- Drives a filter turret from a small stepper motor; 200 a year.
- Heights count up from the motor's mounting plate. A fixed bridge lies 12 mm above it, with a hole for the shaft's end.
- Motor shaft: 4 mm, with a flat 1.5 mm from its axis that starts 1.1 mm up and runs to the end.
- Turret ring: anodised aluminium, 204 teeth, module 0.6, 20° pressure angle, from 5.5 to 11 mm up, its axis 68.5 mm from the shaft.
- Four motor screw heads stand 2 mm high on the plate, 11.3 mm from the shaft's axis.
- The motor gives 14 N mm while stepping, and the turret needs up to 85 N mm.
- It turns both ways and is driven backwards when a thumb moves the turret.
- It must come off the shaft for service.

Twenty-four teeth of module 0.6 suit the 68.5 mm centre distance, with 0.1 mm to spare. They gear the motor down 8.5:1, which gives 14 x 8.5 = 119 N mm at the turret where 85 is needed.

The pinion is turned and hobbed from C360 brass. It cuts cleanly at this small module and does not seize on the aluminium ring. The load is light: 14 / 7.2 = 1.9 N at the pitch circle.

The toothed part is 6 mm wide and overlaps the 5.5 mm ring on both sides, so small height errors cost no contact. Teeth are 0.1 mm thin for backlash.

Below them is a 5 mm long hub for an M3 set screw on the shaft's flat. At 10.4 mm across, it lies inside the 12.9 mm root circle, so the hob can run out over it, and still gives the screw about 3 mm of thread. The bore is 4.02 mm, a sliding fit. Overall the pinion is 11 mm long in the 12 mm gap.

CAD program (CadQuery, mm):

```python
"""Pinion. z = 0 is the underside of the teeth, 5.3 mm above the motor's mounting plate; the hub points down to it."""

from math import acos, cos, degrees, radians, sin, tan
import cadquery as cq

MODULE = 0.6
PINION_TEETH = 24
BACKLASH = 0.1
SHAFT_D = 4
PINION_W = 6
PINION_HUB = (10.4, 5)


def polar(r, angle):
    return r * cos(radians(angle)), r * sin(radians(angle))


def teeth(count):
    """Involute gear outline, a tooth on +x."""
    pitch_r = MODULE * count / 2
    base, radii = pitch_r * cos(radians(20)), (pitch_r - 1.25 * MODULE, pitch_r, pitch_r + MODULE)
    involute = lambda r: degrees(tan(a := acos(min(base / r, 1))) - a)
    half = lambda r: 90 / count - degrees(BACKLASH / 2 / pitch_r) + involute(pitch_r) - involute(r)
    flanks = [[polar(r, k * 360 / count + s * half(r)) for r in radii[::-s]] for k in range(count) for s in (-1, 1)]
    start, middle, end = flanks[0]
    gear = cq.Workplane("XY").moveTo(*start).threePointArc(middle, end)
    for start, middle, end in flanks[1:]:
        gear = gear.lineTo(*start).threePointArc(middle, end)
    return gear.close()


pinion = (
    teeth(PINION_TEETH)
    .extrude(PINION_W)
    .faces("<Z")
    .workplane(origin=(0, 0, 0))
    .circle(PINION_HUB[0] / 2)
    .extrude(PINION_HUB[1])
    .faces(">Z")
    .workplane(origin=(0, 0, 0))
    .hole(SHAFT_D + 0.02)
)
pinion = pinion.cut(
    cq.Workplane("YZ", origin=(0, 0, -PINION_HUB[1] / 2)).circle(3 / 2).extrude(PINION_HUB[0])
)

result = pinion
```
